Background: a pool cleaner's hose spigot turns in a fixed neck. This cap keeps it there, and the owner takes it off by hand to rinse the swivel. Datum: Z 0 is the cap's open end, Z points to the hose; mm.
- Neck: radius 23.1, top at Z 7.5. Round its foot runs a fixed rim 60 across, its top at Z -0.4.
- Two opposite ledges on the neck, out to radius 24.7, from Z 3.2 to 7.5. Each has a stop 4.15 to one side of its centre line and runs 14 to the other. A bump beside each ledge's centre rises to radius 23.65.
- Above the neck: a bush flange and a PTFE ring up to 46 across, to Z 10.7.
- Spigot: flange 45.8 across, from Z 10.7 to 12.9, then a stem 39.8 across, tapering to 39.6 at Z 24. It must turn freely.
- The hose may pull with 100 N.
- Wet hands, sun, chlorine.
- 50,000 a year.

A thread would fill with sand and take several turns. Two ledges ask for a bayonet: two lugs, 8 mm wide and 3.2 mm high, turn under them by 50 degrees. Their inner radius of 23.25 mm meets the bump by 0.4 mm, so the cap clicks home and stays. At 100 N each lug carries 50 N on 8 x 3.2 mm, or 2 MPa in shear. The strip of wall under each lug's window is worse off. It is about 3.7 x 3 mm at each end, and the load bears 2.4 mm inside its middle, so each end takes 25 N and a twist of 60 N mm: 2 + 8 = 10 MPa in shear. PP yields at about 17 MPa in shear, so the strip holds the pull with a factor of 1.7.

The bore steps with what is inside: it clears the ledges by 0.15 mm, then the PTFE ring, and a shoulder at Z 13.5 leaves the spigot's flange 0.6 mm of play. The stem runs clear through the rest.

A flange 64 mm across gives wet fingers a hold.

PP gives enough for the lugs to ride over the bumps. Plain PP turns brittle in the sun, so the grade is one stabilised against sunlight and chlorine. In the injection mould one slide forms the stepped bore, but it cannot reach the tops of the lugs. A window above each lug lets the mould halves form them from outside, and a raised pad frames each window.

The model, in FreeCAD:

```python
"""Swivel nut. A bayonet cap: it goes on and comes off by hand, to rinse the swivel."""

import math

import FreeCAD as App
import Part
from FreeCAD import Vector

WALL, DRAFT, LEAD_IN = 2.5, 0.6, 0.6
SHOULDER_S = 549
HEAD_RIM_Z = 58
HEAD_NECK_R = 23.1
HEAD_NECK_TOP = 68.5
NUT_R, NUT_FLANGE_R, NUT_FLANGE_Z, NUT_TOP_R, NUT_H, NUT_PAD_W, NUT_PAD_R = 27, 32, 10.5, 25.5, 24, 12, 28.2
SPIGOT_R = 19.8
SPIGOT_WALL = 2.2
BUSH_T = 1.2
THRUST_T = 2
LUG_W = 8
LUG_H = 3.2
CAM_R = 24.7
SEAT_PLAY, LATCH_PLAY, END_FLOAT = 0.15, 0.4, 0.6  # with the nut hanging on its lugs
NUT_S = SHOULDER_S + HEAD_RIM_Z + WALL + 0.1 + LATCH_PLAY
BUSH_S = SHOULDER_S + HEAD_NECK_TOP
THRUST_S = BUSH_S + BUSH_T
SPIGOT_S = THRUST_S + THRUST_T


def outline(points):
    """A face through these corners; a third number rounds that corner."""
    corners = [Vector(p[0], 0, p[1]) for p in points]
    count = len(points)
    starts, ends, arcs = [], [], []
    for i, p in enumerate(points):
        corner = corners[i]
        if len(p) == 3:
            radius = p[2]
            back = (corners[i - 1] - corner).normalize()
            ahead = (corners[(i + 1) % count] - corner).normalize()
            half = back.getAngle(ahead) / 2
            reach = radius / math.tan(half)
            start, end = corner + back * reach, corner + ahead * reach
            middle = corner + (back + ahead).normalize() * (radius / math.sin(half) - radius)
            arcs.append(Part.Arc(start, middle, end).toShape())
        else:
            start = end = corner
            arcs.append(None)
        starts.append(start)
        ends.append(end)
    edges = []
    for i in range(count):
        if arcs[i]:
            edges.append(arcs[i])
        edges.append(Part.LineSegment(ends[i], starts[(i + 1) % count]).toShape())
    return Part.Face(Part.Wire(edges))


def turned(points):
    """An outline of radii and heights, revolved about Z."""
    return outline(points).revolve(Vector(0, 0, 0), Vector(0, 0, 1), 360)


def tapered_block(x, length, width, bottom, top, taper):
    """A block along +X from a rectangle at x; a positive taper narrows it outwards."""
    wires = []
    for along in (0, length):
        inset = along * math.tan(math.radians(taper))
        y, low, high = width / 2 - inset, bottom + inset, top - inset
        wires.append(Part.makePolygon([
            Vector(x + along, -y, low), Vector(x + along, y, low),
            Vector(x + along, y, high), Vector(x + along, -y, high),
            Vector(x + along, -y, low)]))
    return Part.makeLoft(wires, True, True)


def nut_bore():
    """The room in the nut. It clears the neck's cams, the thrust washer and the spigot, and leaves two lugs in the mouth."""
    cams, lugs = CAM_R + SEAT_PLAY, HEAD_NECK_R + SEAT_PLAY
    step, shoulder = BUSH_S + LATCH_PLAY - NUT_S, SPIGOT_S + SPIGOT_WALL + END_FLOAT - NUT_S
    room = turned([(0, 0), (cams + 0.6, 0), (cams + 0.08, LEAD_IN), (cams, step), (0, step)])
    room = room.cut(Part.makeBox(2 * NUT_R, LUG_W, step, Vector(-NUT_R, -LUG_W / 2, 0)))
    room = room.fuse(turned([(0, 0), (lugs + 0.6, 0), (lugs + 0.03, LEAD_IN), (lugs, LUG_H), (lugs - 0.1, shoulder),
                             (SPIGOT_R + 0.37, shoulder), (SPIGOT_R + 0.25, NUT_H), (0, NUT_H)]))
    return room.removeSplitter()


def nut_window():
    """The window over the lug of the +X side, through which the mould forms it."""
    return tapered_block(HEAD_NECK_R - 0.8, 10, LUG_W + 0.4, LUG_H, BUSH_S + LATCH_PLAY - NUT_S, -DRAFT)


flange, sleeve = NUT_FLANGE_Z, SPIGOT_R + 0.3 + WALL
crown = SPIGOT_S + SPIGOT_WALL + END_FLOAT - NUT_S + WALL
nut = turned([(0, 0), (NUT_R, 0), (NUT_R, flange - 0.3), (NUT_FLANGE_R, flange, 0.7), (NUT_FLANGE_R, flange + 2, 0.7), (NUT_TOP_R, flange + 2.4),
              (NUT_TOP_R, crown - 0.3, 1.5), (sleeve, crown), (sleeve, NUT_H - WALL - 0.3), (NUT_TOP_R, NUT_H - WALL, 0.5), (NUT_TOP_R, NUT_H - 0.5, 0.8),
              (SPIGOT_R, NUT_H), (0, NUT_H)])
# raised pads frame the two windows
pad_middle, pad_height = flange / 2 + 0.5, flange - 0.2
pad = tapered_block(CAM_R, NUT_PAD_R - CAM_R, NUT_PAD_W, pad_middle - pad_height / 2, pad_middle + pad_height / 2, 3)
for angle in (0, 180):
    nut = nut.fuse(pad.rotated(Vector(0, 0, 0), Vector(0, 0, 1), angle))
nut = nut.removeSplitter()
nut = nut.cut(nut_bore())
for angle in (0, 180):
    nut = nut.cut(nut_window().rotated(Vector(0, 0, 0), Vector(0, 0, 1), angle))

result = nut.removeSplitter()
Part.show(result)
```
